Four arm roots and a front filler, all 7.5 mm thick, are squeezed against the main plate of a quadcopter frame by the plate wanted here. M3 button-head screws, with heads 1.65 mm high, enter from below at (±26.5, ±23.1), (±15.25, ±15.25) and (±16.2, -32) mm from the frame's centre, nose toward -y; M2 board screws may also come through at (±10, ±10). At the centre, leads pass through a 3.2 mm hole in the main plate and a gap between the arms' cut tips, and need a like hole here. The arms leave at 38.5° to the x axis, and the main plate's edge crosses them about 43 mm from the centre. When a motor lifts, its arm's inner end presses down with about 146 N. The ground lies 4.5 mm below the arms, and the main plate's slots at x = ±4, y = -45.5 to -34, should stay open from below. Low cost counts; 10,000 a year.

Height decides the thickness. A 2.5 mm plate with 1.65 mm heads takes 4.15 mm of the 4.5 mm above the ground; a 3 mm plate would touch. It is routed from phenolic laminate, which is light and cheap, and flat on both faces as the clamping needs.

The plate reaches about 34 mm to each side, so that it backs the arms as far out as the main plate does. Between the arms its sides draw in to 24 mm, where there is nothing to clamp. The inner arm screws lie close to the ends that press down, so the 146 N has a short way to a screw that clamps with about 1,000 N.

A chin 35 mm wide runs forward to y = -48 under the filler. Its window leaves the main plate's inner slots open, but for 0.5 mm at their front ends. Holes are 3.2 mm for M3 and 2.2 mm for M2.

The part in OpenSCAD (millimetres):

```openscad
// Clamp plate.

$fn = 96;

PLATE_T = 2.5;
M3_CLEAR = 3.2;
M2_CLEAR = 2.2;
CORNER_R = 1.5;                     // smallest routed inside corner
MOTOR_X = 166;
MOTOR_Y = 134;
ARM_ANGLE = 38.5;
ROOT_BOLT = -178.2;
STACK = 30.5;                       // 30.5 x 30.5 M3 flight controller
MINI_STACK = 20;                    // 20 x 20 M2 boards
FRONT_POST = [16.2, -32];
WAIST = [[32.8, -28.5, 2], [34.5, -19, 2], [24, -9, 3], [24, 9, 3], [34.5, 19, 2], [32.8, 28.5, 2]];
CHIN_Y = -48;
CLAMP_EDGE = [[14, CHIN_Y, 2], [17.6, -45, 2], [17.6, -37, 2], [21.4, -33.5, 2], [21.4, -29.5, CORNER_R], [25, -31, 2],
              each WAIST, [25, 31.5, 2], [19, 28.5, 3]];
CHIN_WINDOW = [[9.5, -45, 2], [9.5, -36, 3], [4, -27, 2]];
eps = 0.01;

// A point of the rear right arm, in the frame's plan.
function on_frame(x, y) = [
    MOTOR_X + x * cos(ARM_ANGLE) - y * sin(ARM_ANGLE),
    MOTOR_Y + x * sin(ARM_ANGLE) + y * cos(ARM_ANGLE)
];

function pair(p) = [p, [-p.x, p.y]];

function four(p) = [each pair(p), each pair([p.x, -p.y])];

// A whole outline from its right half.
function both_sides(half) = [
    each half,
    for (i = [len(half) - 1 : -1 : 0]) [-half[i].x, half[i].y, half[i].z]
];

function xy(p) = [p.x, p.y];
function unit(v) = v / norm(v);

// The arc of radius r that rounds corner p between its neighbours a and b.
function corner_arc(a, p, b, r) =
    let (
        u = unit(a - p),
        v = unit(b - p),
        half_angle = acos(u * v) / 2,
        centre = p + unit(u + v) * r / sin(half_angle),
        from = p + u * r / tan(half_angle) - centre,
        start = atan2(from.y, from.x),
        turn = sign(u.y * v.x - u.x * v.y) * (180 - 2 * half_angle),
        steps = max(2, ceil($fn * abs(turn) / 360))
    )
    [for (i = [0 : steps]) let (t = start + turn * i / steps) centre + r * [cos(t), sin(t)]];

// The face inside corners [x, y, radius].
module rounded(corners) {
    n = len(corners);
    polygon([
        for (i = [0 : n - 1])
            each corner_arc(xy(corners[(i + n - 1) % n]), xy(corners[i]),
                            xy(corners[(i + 1) % n]), corners[i].z)
    ]);
}

module holes(points, d) {
    for (p = points)
        translate([p.x, p.y, -eps])
            cylinder(d = d, h = PLATE_T + 2 * eps);
}

ROOT_BOLTS = four(on_frame(ROOT_BOLT, 0));
STACK_BOLTS = four([STACK / 2, STACK / 2]);
MINI_HOLES = four([MINI_STACK / 2, MINI_STACK / 2]);

difference() {
    linear_extrude(PLATE_T)
        difference() {
            rounded(both_sides(CLAMP_EDGE));
            rounded(both_sides(CHIN_WINDOW));
        }
    holes([each ROOT_BOLTS, each STACK_BOLTS, each pair(FRONT_POST), [0, 0]], M3_CLEAR);
    holes(MINI_HOLES, M2_CLEAR);
}
```
